Under the keel of an unmanned submarine hangs a steel drop weight, held by magnets. On deck and under the crane a removable pin must catch it if they let go. This part ties that pin to the keel.
- Keel bar: flat underside, with two M10 screws from above, 16 mm fore and aft of the centre.
- Drop weight: its top is 39.7 mm and its underside 89.7 mm below the keel bar. It has a slot of 62.4 x 62.4 mm, corner radius 7.2 mm, on the same centre.
- Pin: 16 mm, running athwart, axis 64.7 mm below the keel bar.
- The pin may have to carry 8 kN downward.
- With the pin out, the weight must fall freely. With it in, the magnets should still do the holding.
- Sea water; two a year.

The slot leaves room for a plain block, so I saw it from 60 mm square 316 bar and mill its four long edges to a radius of 6 mm; left sharp, they would foul the slot's corners. That gives 1.2 mm of play on each side, and nothing sticks out to catch the falling weight. At 86 mm long it ends 3.7 mm above the weight's underside.

The cross hole is 18 mm for a 16 mm pin. With 1 mm all round, the pin carries nothing while the magnets hold, and draws out easily. Below the hole 12.3 mm of steel remain. Under 8 kN it shears on two planes of 12.3 x 60 mm, at 5.4 MPa.

Two M10 threads, 18 mm deep, take 4 kN each and stop well above the cross hole. Stainless steel needs no paint that the pin and slot would rub off.

CAD program (build123d, mm):

```python
"""Safing lug. Hangs from the keel bar into the drop weight's slot."""

import math
from build123d import *

DROP_WEIGHT = (240, 1280, 50)
MAGNET = (230, 38)
LUG = (60, 60, 86)
LUG_CORNER = 6
LUG_SCREW_Y = 16
SAFING_D = 16
MAGNET_GAP = 1.7
THREAD = {3: (0.5, 3.4, 5.5), 4: (0.7, 4.5, 7), 5: (0.8, 5.5, 8.5), 6: (1, 6.6, 10), 8: (1.25, 9, 13), 10: (1.5, 11, 16), 12: (1.75, 13.5, 18), 16: (2, 17.5, 24), 24: (3, 26, 36)}


def polar(r, angle):
    return r * math.sin(math.radians(angle)), r * math.cos(math.radians(angle))


def rim(r, angle, z):
    """A place on a plate's edge with z outward."""
    return Rot(0, 0, -angle) * Pos(0, r, z) * Rot(-90, 0, 0)


def tops(points, z):
    return [Pos(x, y, z) for x, y in points]


def cutter(kind, *wall):
    """A hole's room, from the (radius, z) points of its wall; its mouth is on z = 0."""
    room = Solid.revolve(Face(Wire.make_polygon([(*polar(r, 40), z) for r, z in [(0, 1), *wall]])), 360, Axis.Z)
    room.label = kind
    return room


def tapped(m, depth):
    """A blind thread, drilled three pitches deeper."""
    core, end = (m - THREAD[m][0]) / 2, depth + 3 * THREAD[m][0]
    return cutter("thread", (m / 2, 1), (m / 2, -depth), (core, -depth), (core, -end), (0, -end - 0.6 * core))


def through(d, depth, kind="plain"):
    return cutter(kind, (d / 2, 1), (d / 2, -depth - 1), (0, -depth - 1))


def holes(tool, places):
    with Locations(*places):
        add(tool, mode=Mode.SUBTRACT)


LUG_SCREWS = [(0, -LUG_SCREW_Y), (0, LUG_SCREW_Y)]
SAFING_DROP = MAGNET_GAP + MAGNET[1] + DROP_WEIGHT[2] / 2  # from the keel bar down to the pin

with BuildPart() as lug:
    with BuildSketch():
        RectangleRounded(*LUG[:2], LUG_CORNER)
    extrude(amount=-LUG[2])
    holes(tapped(10, 18), tops(LUG_SCREWS, 0))
    holes(through(SAFING_D + 2, LUG[0]), [rim(LUG[0] / 2, 90, -SAFING_DROP)])

result = lug.part
```
